One leg of a lander's lifting rope is spliced through this beam, which lies across the frame's two top rails. Two are needed a year.

Datum: the middle between the rails, at the height of their axes.

- The rails are 31.75 mm across and 424 mm apart. A cap under each one pulls the beam down with two M5 screws, 23 mm either side of the rail's axis.
- The rope is nominally 12 mm, and 13 mm across its strands. Its eye passes through the beam near the middle and bears on the upper rear edge.
- It pulls 790 N at rest and twice that in a snatch, mostly forward, square to the beam.
- A clamp block behind reaches under the beam: from 13 to 45 mm on the near side, and 6 mm above the datum.
- Two domed M5 studs stand on top, 135 mm either side of the middle.

Salt water, sun and chafing rope are its daily conditions.

A snatch of 1,580 N near the middle of a 424 mm span bends the beam with 167 N m, across its thin side. I make it 20 mm thick and 44.5 high. At a rope hole, with its rounded edges, about 1,900 mm³ of section modulus is left, so the stress is 88 MPa, and more at the hole's edge. Phenolic laminate breaks at 80 to 100 MPa. G10 glass-epoxy bears about 300, and doesn't corrode.

The eye goes through two 14 mm holes, 24 mm apart and 28 mm above the rails' axes. Their edges, and 50 mm or so of the upper rear edge, are rounded to 4 mm, as a sharp laminate edge would saw through the rope.

Half-round seats rest on the rails, and the beam ends 0.5 mm above their axes, so the screws clamp the rail and not the beam against its cap. A notch 48 mm wide and 9 high clears the clamp block by 3 mm.

The profile is flat, so it is routed from plate.

CAD program (FreeCAD, mm):

```python
"""Top beam. The rope's eye goes through both holes."""

import math
import FreeCAD as App
import Part
from FreeCAD import Vector

INCH = 25.4
UP = Vector(0, 0, 1)
DOWN = Vector(0, 0, -1)
RIGHT = Vector(1, 0, 0)
SIDES = (-1, 1)
COARSE = {3: 0.5, 4: 0.7, 5: 0.8, 6: 1, 8: 1.25}


def tapped(thread, length):
    """Diameter and depth of the tap drill, then of the thread."""
    pitch = COARSE[thread]
    return ((round(thread - pitch, 1), length + 3 * pitch), (thread, length))


FRAME_Y = 424
SIDE_Y = FRAME_Y / 2
TUBE_D = 1.25 * INCH
TUBE_R = TUBE_D / 2
BEAM_T = 20
BEAM_H = 45
BEAM_END = 30
BEAM_SLIT = 1
BEAM_SCREW_Y = 23
BEAM_STUD_Y = 135
BEAM_NOTCH_W, BEAM_NOTCH_H, BEAM_NOTCH_R = 48, 9, 5  # over the top clamp block
ROPE_HOLE_D = 14
ROPE_HOLE_Y = (1, 25)
ROPE_HOLE_Z = 28
ROPE_EDGE, ROPE_BED, ROUTER_PILOT = 4, (-12, 38), 3  # the edges that the rope bears on are rounded
RACK_Y = -21
CLAMP_Y = RACK_Y - 24
CLAMP_T = 32
BEAM_HOLES = [(Vector(BEAM_T / 2, s * SIDE_Y + t * BEAM_SCREW_Y, BEAM_SLIT / 2), UP, tapped(5, 18)) for s in SIDES for t in SIDES]
BEAM_STUD_TAPS = [(Vector(BEAM_T / 2, s * BEAM_STUD_Y, BEAM_H), DOWN, tapped(5, 10)) for s in SIDES]


def drill(part, holes):
    """Cuts holes into the part; threads stand at their major diameter."""
    for at, along, bores in holes:
        for d, depth in bores:
            part = part.cut(Part.makeCylinder(d / 2, depth, at, along))
    return part


def line(a, b):
    return Part.LineSegment(a, b).toShape()


def arc(a, b, c):
    return Part.Arc(a, b, c).toShape()


def beam_outline():
    def p(y, z):
        return Vector(0, y, z)

    end = SIDE_Y + BEAM_END
    low = BEAM_SLIT / 2
    half = math.sqrt(TUBE_R**2 - low**2)
    notch_y = CLAMP_Y + CLAMP_T / 2
    y1, y2 = notch_y - BEAM_NOTCH_W / 2, notch_y + BEAM_NOTCH_W / 2
    h, r = BEAM_NOTCH_H, BEAM_NOTCH_R
    k = r * (1 - math.sqrt(0.5))
    edges = [
        line(p(-end, low), p(-SIDE_Y - half, low)),
        arc(p(-SIDE_Y - half, low), p(-SIDE_Y, TUBE_R), p(-SIDE_Y + half, low)),
        line(p(-SIDE_Y + half, low), p(y1, low)),
        line(p(y1, low), p(y1, h - r)),
        arc(p(y1, h - r), p(y1 + k, h - k), p(y1 + r, h)),
        line(p(y1 + r, h), p(y2 - r, h)),
        arc(p(y2 - r, h), p(y2 - k, h - k), p(y2, h - r)),
        line(p(y2, h - r), p(y2, low)),
        line(p(y2, low), p(SIDE_Y - half, low)),
        arc(p(SIDE_Y - half, low), p(SIDE_Y, TUBE_R), p(SIDE_Y + half, low)),
        line(p(SIDE_Y + half, low), p(end, low)),
        line(p(end, low), p(end, BEAM_H)),
        line(p(end, BEAM_H), p(-end, BEAM_H)),
        line(p(-end, BEAM_H), p(-end, low)),
    ]
    return Part.Face(Part.Wire(edges))


def rope_bed():
    """What is taken off the beam's upper rear edge: a quarter round that runs out at both ends."""
    start, stop = ROPE_BED
    axis_z = BEAM_H + ROUTER_PILOT
    x = BEAM_T - ROPE_EDGE
    z = BEAM_H - ROPE_EDGE
    k = ROPE_EDGE * math.sqrt(0.5)
    a = Vector(x, start, axis_z)
    b = Vector(BEAM_T, start, axis_z)
    c = Vector(BEAM_T, start, z)
    d = Vector(x, start, BEAM_H)
    section = Part.Face(Part.Wire([
        line(a, b),
        line(b, c),
        arc(c, Vector(x + k, start, z + k), d),
        line(d, a),
    ]))
    length = Vector(0, stop - start, 0)
    middle = section.extrude(length)
    first = section.revolve(a, Vector(-1, 0, 0), 90)
    last = section.translated(length).revolve(a + length, RIGHT, 90)
    return middle.multiFuse([first, last]).removeSplitter()


beam = beam_outline().extrude(Vector(BEAM_T, 0, 0))
for y in ROPE_HOLE_Y:
    beam = drill(beam, [(Vector(0, y, ROPE_HOLE_Z), RIGHT, ((ROPE_HOLE_D, BEAM_T),))])
    rims = [
        e for e in beam.Edges
        if isinstance(e.Curve, Part.Circle)
        and abs(e.Curve.Radius - ROPE_HOLE_D / 2) < 1e-4
        and abs(e.Curve.Center.y - y) < 1e-4
        and abs(e.Curve.Center.z - ROPE_HOLE_Z) < 1e-4
    ]
    beam = beam.makeFillet(ROPE_EDGE, rims)
beam = beam.cut(rope_bed())
beam = drill(beam, BEAM_HOLES + BEAM_STUD_TAPS)

result = beam
Part.show(result)
```
